- Carries a push from a rubber diaphragm to a leaf spring inside a sealed compass capsule.
- Datum: the diaphragm's upper face at rest, z = 0; the pin stands on it.
- Below: the diaphragm, 7 mm across, is pushed up 1.2 mm by a button 3.2 mm wide.
- Guide: a 2.3 mm hole in the capsule's floor, from z = 1.8 to 2.4.
- Above: the leaf slopes by 5°. Its underside is 3.1 mm high, 0.3 mm from the pin's axis on the leaf's low side. At rest the pin must not raise it.
- Force: 1 to 2 N from the leaf.
- Dry, −45 to +70 °C, non-magnetic.
- 100,000 a year; it is dropped in loose.

This is a tiny headed pin, and cold heading makes it in one blow from C260 brass wire. It needs no finish inside a dry capsule.

The head matches the button below, 3.2 mm, so the rubber is squeezed evenly between two equal faces and not cut. It is 0.5 mm thick: after a rise of 1.2 mm its top is at 1.7 mm, 0.1 mm below the floor. A thicker head would soon strike the floor and stop the lift. Its lower edge is chamfered by 0.2 mm to spare the rubber.

The shank, 2 mm, slides in the hole with 0.15 mm a side. It narrows to a tip 0.6 mm across, which keeps the contact near the axis as the leaf tilts. With 3.1 mm of height, the tip just meets the leaf at rest.

The part in OpenSCAD (millimetres):

```openscad
// Lift pin.

$fn = 96;

BOOT_Z = 5.2;
BOOT_FLOOR = 3;
CUP_T = 0.6;
CUP_Z = BOOT_Z + BOOT_FLOOR;
FLOOR_Z = CUP_Z + CUP_T;
LIFT_X = -6;
LIFT_D = 2;
LIFT_TIP = 0.3;
LIFT_HEAD = 3.2;
DIAPHRAGM_T = 1.2;
RAMP_FROM = -14.3;
RAMP = tan(5);
LIFT_H = FLOOR_Z - BOOT_Z - DIAPHRAGM_T + (LIFT_X - LIFT_TIP - RAMP_FROM) * RAMP;
LIFT_PROFILE = [
    [0, 0],
    [LIFT_HEAD / 2 - 0.2, 0],
    [LIFT_HEAD / 2, 0.2],
    [LIFT_HEAD / 2, 0.5],
    [LIFT_D / 2, 0.5],
    [LIFT_D / 2, LIFT_H - 0.5],
    [LIFT_TIP, LIFT_H],
    [0, LIFT_H]
];

module lift_pin() {
    rotate_extrude()
        polygon(LIFT_PROFILE);
}

lift_pin();
```
